At the end of each quadcopter arm, a cover closes the pod over the rotor drive, holds that drive down and carries a blade guard. Taking the rotor axis on the seam as origin, with x outward, the pod below has a radius of 14.5 mm there and 8 mm round the motor axis at x −11.25; the 8.5 mm motor ends at z 14.7 with leads looping to z 17.8, loses 2 W at full power and must not creep up by more than 0.3 mm. The drive frame's top is at z −2, on a ring of 11 to 12.6 mm radius and at two screws (−15.6, ±6.8), and its tube is 5.87 mm across at z 8.6; the upper body ends at x −31.1, with screws at (−36.1, ±7.2) that rise through a joint at z −1 into its 3.2 mm bosses, which end at z 0.2. The guard sits at z 9.5 with 1.8 mm pegs at (2.6, ±8.4) and a screw at (7.4, 0), and the propeller sweeps above z 24; 400,000 a year.

With 400,000 a year from one shape, a dedicated ABS mould with slides is justified. The slides form two windows in the flanks of the motor's hood, which, with a slot in its top, let the motor's heat out.

The hood tops out at z 19.5, clear of the propeller, and leaves 3.8 mm over the motor for its leads. Inside, a 1.1 mm rib ends 0.2 mm above the motor and keeps it from backing out.

Three ribs reach down to the ring at z −2, and two 3.2 mm bosses clamp the frame at its screws. The hole in the roof is 5.97 mm, only 0.1 mm over the tube, so the cover is centred on the tube and steadies it.

Inboard, a 0.9 mm tongue laps under the upper body. Its two wells have 1.2 mm floors, so the same screws hold cover and body. The guard's peg holes and screw boss stand in the flat top.

CAD program (build123d, mm):

```python
"""Pod cover. The origin is the quadcopter's centre on the seam, with x out along the arm; the rotor axis stands at x = ARM (113.14)."""

import math
from functools import cache
from build123d import *

ROTOR_PITCH = 160
ARM = ROTOR_PITCH / math.sqrt(2)
WALL = 0.9
STOUT_WALL = 1.1
POD_WALL = 0.95
DRAFT = 0.6  # degrees, on bosses, ribs and cored holes
PLAY = 0.1
ARM_ROWS = [(9, 52, 15, 13.5), (14, 41, 15, 13.5), (19, 32, 15, 13.5), (24.7, 24.7, 14.9, 13.5), (30, 21.2, 14.6, 13.3),
            (36, 18.8, 14.2, 12.9), (44, 16.6, 13.5, 12.2), (54, 14.6, 12.6, 11.2), (66, 12.8, 11.5, 10.1),
            (80, 11.3, 10.2, 9.1), (94, 10.4, 9, 8.5), (106, 10.2, 8.3, 8.4)]
FULLNESS = {1: 0.7, -1: 1.25}  # a ridged back and a full belly
COVER_SEAM = 82
RIB = 0.9
TONGUE_X, TONGUE_EAR = (74, 83.4), 1.2  # the pod cover laps under the upper shell and shares its screws
PILOT = 1.1
CLEARANCE = 1.6
BOSS, WELL_BOSS = 3.2, 4.9
ARM_SCREW, ARM_JOINT = (77, 7.2), -1
POD_SCREW = (97.5, 6.8)
DECK_Z = 15.5
POD_R, POD_NECK_R, POD_TOP, POD_BOTTOM, POD_TAPER = 14.5, 8, 9.5, -11, 7
POD_EDGE = 2.4
TOWER_R, TOWER_TOP, TOWER_STRETCH, TOWER_EDGE = 6.1, 19.5, 2.5, 3
TOWER_WINDOW = (0.8, 12, 3.2, 3.6)  # outboard of the motor axis, height, width, depth
TOWER_VENT = (2, 4, 1.4)  # in its top: inboard of the motor axis, length, width
KEEPER_ANGLES = (0, 108, -108)
MODULE = 0.3
PINION_TEETH = 11
GEAR_TEETH = 64
CENTRES = MODULE * (PINION_TEETH + GEAR_TEETH) / 2
MOTOR_D = 8.5
MOTOR_L = 20
MOTOR_Z = -5.3
GEAR_HUB_Z = (-10.4, -6.8)
BUSH_PROUD = 0.2
END_PLAY = 0.4  # shaft, gear hub, propeller hub, bushes and tube stray by 0.3 at worst, and the warm tube grows 0.03
MOTOR_FLOAT = 0.2  # under the rib that keeps the motor in mesh
FRAME_Z = (-3, -2)
FRAME_R = (11, 12.6)
TUBE_D = 5.6
PROP_TOP = 32.5
HUB_L = 11
BUSH_Z = (GEAR_HUB_Z[1] + END_PLAY, PROP_TOP - HUB_L)
TUBE_Z = (BUSH_Z[0] + BUSH_PROUD, BUSH_Z[1] - BUSH_PROUD)
GUARD_SCREW = 7.4
GUARD_PEG, GUARD_PEG_AT = 1.8, (2.6, 8.4)


def tan(degrees):
    return math.tan(math.radians(degrees))


def polar(radius, degrees):
    return radius * math.cos(math.radians(degrees)), radius * math.sin(math.radians(degrees))


def both(x, y):
    return [(x, y), (x, -y)]


def post(at, root, tip, d, draft=DRAFT):
    """A boss or a cored hole along z, d across at its tip and wider toward its root."""
    way = 1 if tip > root else -1
    return Solid.make_cone(d / 2 + abs(tip - root) * tan(draft), d / 2, abs(tip - root), Plane((*tuple(at)[:2], root), z_dir=(0, 0, way)))


def slab(x0, x1):
    """The part of an arm's room between two stations."""
    return Solid.make_box(x1 - x0, 40, 40, Plane((x0, -20, -20)))


def rib(at, root, tip, length, turn=0, thick=RIB):
    """A drafted rib along z, with its length along x before it is turned."""
    grow = 2 * abs(tip - root) * tan(DRAFT)
    with BuildPart() as blade:
        for z, more in ((root, grow), (tip, 0)):
            with BuildSketch(Plane.XY.offset(z)), Locations(at):
                Rectangle(length + more, thick + more, rotation=turn)
        loft(ruled=True)
    return blade.part


def pear(big, small, x=0):
    """The outline round a rotor axis at x and the motor inboard of it."""
    angle = 90 + math.degrees(math.asin((big - small) / CENTRES))
    (ax, ay), (bx, by) = polar(big, angle), polar(small, angle)
    with BuildSketch() as outline:
        with BuildLine():
            ThreePointArc((x + ax, -ay), (x + big, 0), (x + ax, ay))
            ThreePointArc((x + bx - CENTRES, by), (x - CENTRES - small, 0), (x + bx - CENTRES, -by))
            for side in (1, -1):
                Line((x + ax, side * ay), (x + bx - CENTRES, side * by))
        make_face()
    return outline.sketch


def arm_row(x):
    """Half width, rise, drop and the outline's slope at x along the arm."""
    a, b = next((a, b) for a, b in zip(ARM_ROWS, ARM_ROWS[1:]) if x <= b[0])
    t = (x - a[0]) / (b[0] - a[0])
    return *(p + t * (q - p) for p, q in zip(a[1:], b[1:])), (b[1] - a[1]) / (b[0] - a[0])


def arm_section(x, side, inset):
    """The arm's upper (1) or lower (-1) section, inset from the skin; it starts just past the seam."""
    half, rise, drop, _ = arm_row(x)
    slope = (arm_row(max(x - 2, ARM_ROWS[0][0]))[3] + arm_row(min(x + 2, ARM_ROWS[-1][0]))[3]) / 2
    past, full = 0.3 + 0.3 * inset, FULLNESS[side]
    half, high = half - inset * math.hypot(1, slope), (rise if side > 0 else drop) - 1.02 * inset + past
    points = [(half, 0), (0.97 * half, full * high), (0, (8 - 4 * full) / 3 * high), (-0.97 * half, full * high), (-half, 0)]
    with BuildSketch(Plane.YZ.offset(x)) as section:
        with BuildLine():
            curve = Bezier(*[(y, side * (z - past)) for y, z in points])
            Line(curve @ 1, curve @ 0)
        make_face()
    return section.sketch


@cache
def arm_body(side, inset=0.0):
    """Half an arm, lofted and mitred to its quarter of the X."""
    with BuildPart() as arm:
        loft([arm_section(row[0], side, inset) for row in ARM_ROWS])
        for way in (1, -1):
            split(bisect_by=Plane((0, 0, 0), z_dir=(1, way, 0)))
    return arm.part


@cache
def pod_body(side, inset=0.0):
    """Half a pod at the arm's end."""
    past, high = 0.6 + 0.3 * inset, (POD_TOP if side > 0 else -POD_BOTTOM) - inset
    grow = past * tan(POD_TAPER) - inset
    with BuildPart() as pod:
        with BuildSketch(Plane.XY.offset(-past)):
            add(pear(POD_R + grow, POD_NECK_R + grow, ARM))
        extrude(amount=high + past, taper=POD_TAPER)
        fillet(pod.edges().group_by(Axis.Z)[-1], POD_EDGE - inset)
    return pod.part if side > 0 else pod.part.mirror(Plane.XY)


@cache
def tower_body(inset=0.0):
    """The hood over the motor and its leads."""
    with BuildPart() as tower:
        with BuildSketch(Plane.XY.offset(3 - inset)), Locations((ARM - CENTRES - TOWER_STRETCH / 2, 0)):
            SlotCenterToCenter(TOWER_STRETCH, 2 * (TOWER_R - inset))
        extrude(amount=TOWER_TOP - 3, taper=1.5)
        fillet(tower.edges().group_by(Axis.Z)[-1], TOWER_EDGE - inset)
    return tower.part


def tower_window_cutter():
    x, z, width, depth = TOWER_WINDOW
    with BuildPart() as window:
        with BuildSketch(Plane.XZ), Locations((ARM - CENTRES + x, z)):
            RectangleRounded(width, depth, 1)
        extrude(amount=POD_R, both=True)
    return window.part


def cover_tongue():
    """The lap under the upper shell, with two wells into which that shell's bosses are screwed down."""
    with BuildPart() as wells:
        for x, y in both(*ARM_SCREW):
            add([post((x, y), DECK_Z, ARM_JOINT, WELL_BOSS + 0.1), rib((x, y + math.copysign(2.4, y)), DECK_Z, 0, 2, 90, BOSS)])
        add(arm_body(1, 1.5 * WALL + PLAY) + Solid.make_box(COVER_SEAM, 19.6, 1.1, Plane((0, -9.8, ARM_JOINT))), mode=Mode.INTERSECT)
    with BuildPart() as tongue:
        add([arm_body(1, WALL + PLAY) & slab(TONGUE_X[0], COVER_SEAM + 2 * PLAY), arm_body(1, WALL / 2) & slab(COVER_SEAM + 2 * PLAY, TONGUE_X[1])])
        split(bisect_by=Plane.XY)
        add(arm_body(1, 2 * WALL + PLAY), mode=Mode.SUBTRACT)
        add(wells.part)
        for at in both(*ARM_SCREW):
            add([post(at, DECK_Z, ARM_JOINT + TONGUE_EAR, BOSS + 1.5 * PLAY), post(at, ARM_JOINT - WALL, DECK_Z, CLEARANCE, 0.1)], mode=Mode.SUBTRACT)
    return tongue.part


@cache
def make_pod_cover():
    with BuildPart() as inner:  # bosses, and ribs that hold the carrier down
        for at in both(*POD_SCREW):
            add(post(at, POD_TOP, FRAME_Z[1], BOSS))
        add(post((ARM + GUARD_SCREW, 0), POD_TOP, POD_TOP - 4.5, BOSS))
        for angle in KEEPER_ANGLES:
            x, y = polar(FRAME_R[0] + 1.6, angle)
            add(rib((ARM + x, y), POD_TOP, FRAME_Z[1], 3.2, angle, STOUT_WALL))
        below = post((ARM, 0), 0.5, FRAME_Z[0], 2 * FRAME_R[1] + 0.6).fuse(Solid.make_box(6, 18, 4, Plane((POD_SCREW[0] - 3, -9, FRAME_Z[0]))))
        add(arm_body(1, WALL / 2).fuse(pod_body(1, WALL / 2)).split(Plane.XY.offset(0.2)).fuse(below), mode=Mode.INTERSECT)
    with BuildPart() as keeper:
        add(rib((ARM - CENTRES + MOTOR_D / 2, 0), TOWER_TOP, MOTOR_Z + MOTOR_L + MOTOR_FLOAT, 4.5, 0, STOUT_WALL))
        add(tower_body(WALL / 2), mode=Mode.INTERSECT)
    with BuildPart() as cover:
        add([arm_body(1), pod_body(1), tower_body()])
        split(bisect_by=Plane.XY)
        split(bisect_by=Plane.YZ.offset(COVER_SEAM + 2 * PLAY))
        for room in (tower_body(POD_WALL), pod_body(1, POD_WALL), arm_body(1, WALL)):
            add(room, mode=Mode.SUBTRACT)
        add([inner.part, keeper.part, cover_tongue()])
        for at in both(*POD_SCREW):
            add(post(at, FRAME_Z[1], FRAME_Z[1] + 5, PILOT - 0.1), mode=Mode.SUBTRACT)
        add(post((ARM + GUARD_SCREW, 0), POD_TOP, POD_TOP - 5, PILOT - 0.1), mode=Mode.SUBTRACT)
        with Locations((ARM, 0, POD_TOP)):  # the cover is centred on the carrier's tube, and steadies it
            Cylinder(TUBE_D / 2 + (TUBE_Z[1] - POD_TOP + POD_WALL) * tan(DRAFT) + PLAY / 2, 3 * WALL, mode=Mode.SUBTRACT)
            with Locations(both(*GUARD_PEG_AT)):
                Cylinder(GUARD_PEG / 2 + PLAY / 2, 3 * WALL, mode=Mode.SUBTRACT)
        add(tower_window_cutter(), mode=Mode.SUBTRACT)
        with BuildSketch(Plane.XY.offset(TOWER_TOP)), Locations((ARM - CENTRES - TOWER_VENT[0], 0)):
            SlotOverall(*TOWER_VENT[1:], rotation=90)
        extrude(amount=-2 * WALL, mode=Mode.SUBTRACT)
    return cover.part


result = make_pod_cover()
```
